Two legs of a field machine's tower come down to a horizontal base tube, 168 mm in diameter, and this piece joins them to it for good. The legs lie in a plane that leans 30° from the vertical and crosses the tube. Measured in that plane from the tube's axis, each leg has two M12 bolts: 104 mm from the centreline at 128 mm up, and 129 mm from it at 296 mm up. The legs cover 40 mm outside their bolts, and nothing should show beyond them. A gusset will be welded behind on the centreline. A stop-button box needs two M5 screws, 40 mm either side of the centreline and 245 mm up. The legs bring up to 6 kN down the slope, shocks included. The place is wet and muddy; ten pieces are needed a year.

A flat plate in the legs' own plane needs no bends and takes their load straight into the tube. I cut it by laser from 8 mm S235. Four bolts share 6 kN, so each bears on its hole with 1,500 / (12 × 8) = 16 MPa.

The leaning plane cuts the round tube in an oval, 84 mm in half width and 97 mm high. The notch follows that oval, so the plate sits astride the tube. Because the plate leans, the gap over the tube's top opens from almost nothing on one face to about 4 mm on the other, which gives the weld a groove. The sides follow the legs and end 34 mm outside the bolts, 6 mm short of the legs' edges. The top is 35 mm above the upper bolts.

The M5 clearance holes are 5.5 mm, smaller than the plate is thick, so they are drilled in a jig instead of cut by laser. The plate is galvanised with the tube after welding.

The model, in FreeCAD:

```python
"""Foot plate."""

import FreeCAD as App
import Part
from FreeCAD import Vector
from math import cos, radians, sin

PIPE_D = 168
PIPE_R = PIPE_D / 2
SADDLE_R, SADDLE_T = PIPE_R + 0.1, 6
TOWER_H = 3290
LEG_LEAN = 30
LEG_SPLAY = 8.5
LEG_SPREAD = 660
LEG_GAUGE = 40
LEG_TO = 3795
LEG_FOOT_BOLTS = (3590, 3760)
FOOT_T = 8
FOOT_WING = 100
CLEAR = {3: 3.4, 4: 4.5, 5: 5.5, 6: 6.6, 8: 9, 10: 11, 12: 13.5, 14: 15.5, 16: 17.5}  # ISO 273 medium
SIDES = (-1, 1)


def leg_point(hand, along):
    return hand * (LEG_SPREAD - along * sin(radians(LEG_SPLAY))), -along * cos(radians(LEG_SPLAY))


FOOT_AT = (TOWER_H + (SADDLE_R + SADDLE_T - FOOT_T) * sin(radians(LEG_LEAN))) / cos(radians(LEG_LEAN))  # down the slope to the base tube's axis
STATION_UP, SWITCH_SCREWS = 245, ((-40, 0), (40, 0))
STATION_HOLES = [(x, STATION_UP) for x, _ in SWITCH_SCREWS]


def foot_point(hand, along, out=0):
    x, y = leg_point(hand, along)
    return x + hand * out, y + FOOT_AT


def drill(points, d):
    """Cutters for round through holes."""
    return [Part.makeCylinder(d / 2, FOOT_T + 2, Vector(x, y, -1)) for x, y in points]


def foot_sheet(bolts):
    """Leans with the legs, and straddles the base tube in an oval notch."""
    oval = [Vector(SADDLE_R * cos(radians(a)), SADDLE_R * sin(radians(a)) / cos(radians(LEG_LEAN)), 0) for a in range(170, 9, -10)]
    edge = [(FOOT_WING, oval[-1].y), foot_point(1, LEG_TO, LEG_GAUGE - 6), foot_point(1, bolts[0] - 35, LEG_GAUGE - 6)]
    corners = [Vector(x, y, 0) for x, y in edge] + [Vector(-x, y, 0) for x, y in edge[::-1]]
    notch = [Part.Arc(*oval[k:k + 3]).toShape() for k in range(0, len(oval) - 1, 2)]
    points = [oval[-1]] + corners + [oval[0]]
    sides = [Part.LineSegment(a, b).toShape() for a, b in zip(points, points[1:])]
    plate = Part.Face(Part.Wire(notch + sides)).extrude(Vector(0, 0, FOOT_T))
    return plate.cut(drill([foot_point(hand, along) for hand in SIDES for along in bolts], CLEAR[12]))


def make_foot_plate():
    return foot_sheet(LEG_FOOT_BOLTS).cut(drill(STATION_HOLES, CLEAR[5]))


result = make_foot_plate()
Part.show(result)
```
